When our spraying drone is folded, each arm is parked in a clip on the frame's side beam. Please design that clip: one shape for all four places, 2,000 a year.

Datum: the middle of the beam's outer face, which is 50 mm high; x out, y up. The beam has four M4 threads at y ±15 and 21 mm to either side along the beam. The arm's 36 mm tube runs along the beam, but not parallel to it: seen in the clip's own axes, it climbs toward the arm's tip by 15° for a front arm and by 20° for a rear one. In the clip's middle plane its centre must end at x 97, y 110.5. A rubber C glued into the clip grips it. The C is 47.8 mm across and 12 mm thick, and its open side flares by 12° each way to 17 mm past its centre.

Two of the clips, those for the rear arms, hang upside down. Seen in the clip's own axes, the tube therefore arrives from outside, either 14° from above or 10° from below. On a rough road the arm loads the clip with 70 N. Outdoors, in chemical mist.

The clip is a bracket that reaches nearly 150 mm from its foot, with a light load at the end. I mould it in glass-filled nylon, since 2,000 a year pays for the tool and a truss then costs nothing extra.

The body is 22 mm thick and parted in its middle plane. Pockets from both sides leave a 2.2 mm web with crossed ribs of about 1.6 mm, which carry the 70 N down to the foot as push and pull. Body, ribs and jaw have 1° of draft.

The jaw has a 48 mm bore for the rubber and is 66 mm across outside, with a groove in each face so that the ring isn't a thick lump. The tube slopes through it, and at the jaw's faces a rear arm's tube has less than 1 mm to spare to the nylon. Its mouth flares by 12° both ways, so the same clip serves right way up or upside down.

The foot is 48 x 56 mm and 4 mm thick, within the beam's height. Its four holes run across the mould's opening, so one slide forms them together with the seat.

CAD program (CadQuery, mm):

```python
"""Stowage clip."""

from math import cos, radians, sin, tan
import cadquery as cq

CLEAR = {3: 3.4, 4: 4.5, 5: 5.5, 6: 6.6, 8: 9}
CLIP_T = 22
CLIP_WEB = 2.2
CLIP_FOOT = (4, 48, 56)
CLIP_SCREWS = [(y, z) for y in (-15, 15) for z in (-21, 21)]
JAW_AT, JAW_R, JAW_BORE, JAW_ANGLE, JAW_REACH, JAW_FLARE, JAW_GROOVE = (97, 110.5), 33, 24, 2, 14, 12, 14


def polar(radius, angle):
    return radius * cos(radians(angle)), radius * sin(radians(angle))


JAW = cq.Plane(origin=(*JAW_AT, 0), xDir=(*polar(1, JAW_ANGLE), 0), normal=(0, 0, 1))
CLIP_EDGES = (((10, 24), (69, 125)), ((20, -24), (104, 80)))


def lattice(bays=3, rib=1.6):
    """The pockets between the clip's crossed ribs; the last ones end at the jaw."""
    upper, lower = [
        [cq.Vector(*a) + (cq.Vector(*b) - cq.Vector(*a)) * (i / bays) for i in range(bays + 1)]
        for a, b in (((10.9, 22.7), (70.4, 124.6)), ((19.3, -22.7), (109, 88.5)))
    ]
    cells = [(cq.Vector(3, 22.7), cq.Vector(3, -22.7), lower[0], upper[0])]
    for a, b, c, d in zip(upper, upper[1:], lower[1:], lower):
        middle = (a + b + c + d) * 0.25
        cells += [(middle, b, a), (middle, c, b), (middle, d, c), (middle, a, d)]
    jaw = cq.Face.makeFromWires(cq.Wire.makeCircle(JAW_R - 0.9, cq.Vector(*JAW_AT), cq.Vector(0, 0, 1)))
    pockets = []
    for cell in cells[:-3] + cells[-2:]:
        inset = cq.Wire.makePolygon(cell, close=True).offset2D(-rib / 2, "intersection")[0]
        pocket = cq.Face.makeFromWires(inset).cut(jaw).Faces()[0]
        pockets.append(pocket.fillet2D(0.5, pocket.Vertices()).outerWire())
    return pockets


def drafted_pocket(rim, z0, z1, draft):
    """A pocket from its rim at z0 down to z1, narrowing by the draft."""
    floor = rim.offset2D(-(z0 - z1) * tan(radians(draft)), "intersection")[0]
    return cq.Solid.makeLoft([rim.translate(cq.Vector(0, 0, z0)), floor.translate(cq.Vector(0, 0, z1))])


def flared(half, x):
    """Half the width of the jaw's mouth, which opens for a front arm from above and a rear one from below."""
    return half + x * tan(radians(JAW_FLARE))


thick, high, wide = CLIP_FOOT
(a, b), (c, d) = CLIP_EDGES

arm = (
    cq.Sketch()
    .polygon([(1, -high / 2), c, d, JAW_AT, b, a, (1, high / 2), (1, -high / 2)])
    .vertices(cq.selectors.NearestToPointSelector((*a, 0)) + cq.selectors.NearestToPointSelector((*c, 0)))
    .fillet(3)
)
mouth = [
    (0, JAW_BORE - 0.1),
    (JAW_REACH, flared(JAW_BORE - 0.1, JAW_REACH)),
    (JAW_REACH, JAW_R + 4),
    (JAW_R + 9, JAW_R + 4),
]
clip = (
    cq.Workplane("XY")
    .placeSketch(arm)
    .extrude(CLIP_T / 2, taper=1)
    .union(cq.Workplane(JAW).circle(JAW_R).extrude(CLIP_T / 2, taper=1))
    .cut(cq.Workplane(JAW).circle(JAW_BORE).extrude(CLIP_T / 2, taper=-1))
    .cut(
        cq.Workplane(JAW)
        .polyline([*[(x, -y) for x, y in mouth], *mouth[::-1]])
        .close()
        .extrude(CLIP_T / 2, taper=-1)
    )
)
for rim in lattice():
    clip = clip.cut(cq.Workplane(obj=drafted_pocket(rim, CLIP_T / 2, CLIP_WEB / 2, draft=1)))

middle = (JAW_R + JAW_BORE) / 2
groove = (
    cq.Workplane("XZ")
    .polyline([
        (middle - 1.3, CLIP_WEB / 2),
        (middle + 1.3, CLIP_WEB / 2),
        (middle + 1.5, CLIP_T / 2),
        (middle - 1.5, CLIP_T / 2),
    ])
    .close()
    .revolve(180 + 2 * JAW_GROOVE, (0, 0, 0), (0, 1, 0))
    .rotate((0, 0, 0), (0, 0, 1), JAW_ANGLE + 90 - JAW_GROOVE)
    .translate((*JAW_AT, 0))
)

foot_plan = (
    cq.Sketch()
    .polygon([
        (-high / 2, 0),
        (high / 2, 0),
        (high / 2 - 1, wide / 2),
        (-high / 2 + 1, wide / 2),
        (-high / 2, 0),
    ])
    .vertices(">Y")
    .fillet(4)
)
foot = (
    cq.Workplane("YZ")
    .placeSketch(foot_plan)
    .extrude(thick + 1)
    .intersect(
        cq.Workplane("XZ")
        .polyline([(0, 0), (thick + 0.2, 0), (thick - 0.1, wide / 2 + 1), (0, wide / 2 + 1)])
        .close()
        .extrude(high, both=True)
    )
)

screws = cq.Workplane("YZ").pushPoints(CLIP_SCREWS).circle(CLEAR[4] / 2).extrude(2 * thick, both=True)

result = clip.cut(groove).union(foot).mirror("XY", union=True).cut(screws)
```
